Each end of a robot's hollow lower arm has a round opening through which the reducer's screws are reached. A cover closes it, and the arm's cables go in through that cover.

Measured from the hub's axis:

- Flat machined rim, 94 inside and about 116 outside.
- Four M4 threads on a 105 circle, 8 deep, at 45° to the arm's length.
- A bundle of nine cables, 18 across, comes in on the axis. It twists by up to ±120° and bends toward the arm's middle right behind the cover, so it must meet no bare edge.
- The same part should fit both ends.
- No load but a careless hand. Spatter and chips must stay out; the inside need not be watertight.

Two go on each robot, 600 a year.

It carries nothing, so 2 mm DC01 sheet is enough. The laser cuts the disc and all its holes in one go, and 600 a year don't call for a punching tool.

The disc is 116 across, like the rim. Four 4.5 mm holes on the 105 circle leave 3.25 mm of metal to the edge.

A bought rubber grommet protects the cables. It has a 32 mm bore and snaps into a 40 mm hole in 2 mm sheet, which suits the chosen thickness. I set that hole 4 mm off the axis, toward the arm's middle. The 18 mm bundle then has 11 mm of room on the side to which it bends and 3 mm on the other. Turned by half a turn, the same disc does this at the other end.

The grommet alone would stay open round the bundle, by up to 11 mm, and let in dust and chips. So a disc of 1 mm silicone rubber lies behind it, 116 across, with the same four screw holes and an 18 mm hole on the hub's axis, which closes round the bundle. A slit from that hole to the edge, on the side away from the arm's middle, lets it go round the bundle, and the cover's screws clamp it to the rim. An M4 x 8 screw passes 3 mm of sheet and rubber and still has 5 mm in the thread. The disc is bought cut to these sizes, two for each robot, and like the grommet it is a piece of its own, so the model below is the steel cover alone. The edges are tumbled, then painted.

The part in build123d (millimetres):

```python
"""Hub cover."""

import math
from build123d import *

CLEAR = {3: 3.4, 4: 4.5, 5: 5.5, 6: 6.6, 8: 9, 10: 11, 16: 18}


def polar(radius, angle):
    return radius * math.cos(math.radians(angle)), radius * math.sin(math.radians(angle))


def ring(pcd, count, start=0, centre=(0, 0)):
    return [(centre[0] + u, centre[1] + v) for u, v in (polar(pcd / 2, start + 360 * k / count) for k in range(count))]


SHEET = 2
GROMMET_HOLE = 40
GROMMET_AT = 4
HUB_RIM_R = 58
HUB_COVER_HOLES = ring(105, 4, 45)  # the slit rubber disc behind the cover has the same holes
CUT = Mode.SUBTRACT


def pierce(points, diameter):
    with Locations(*points):
        Circle(diameter / 2, mode=CUT)


with BuildPart() as cover:
    with BuildSketch():
        Circle(HUB_RIM_R)
        pierce([(GROMMET_AT, 0)], GROMMET_HOLE)
        pierce(HUB_COVER_HOLES, CLEAR[4])
    extrude(amount=SHEET)

result = cover.part
```
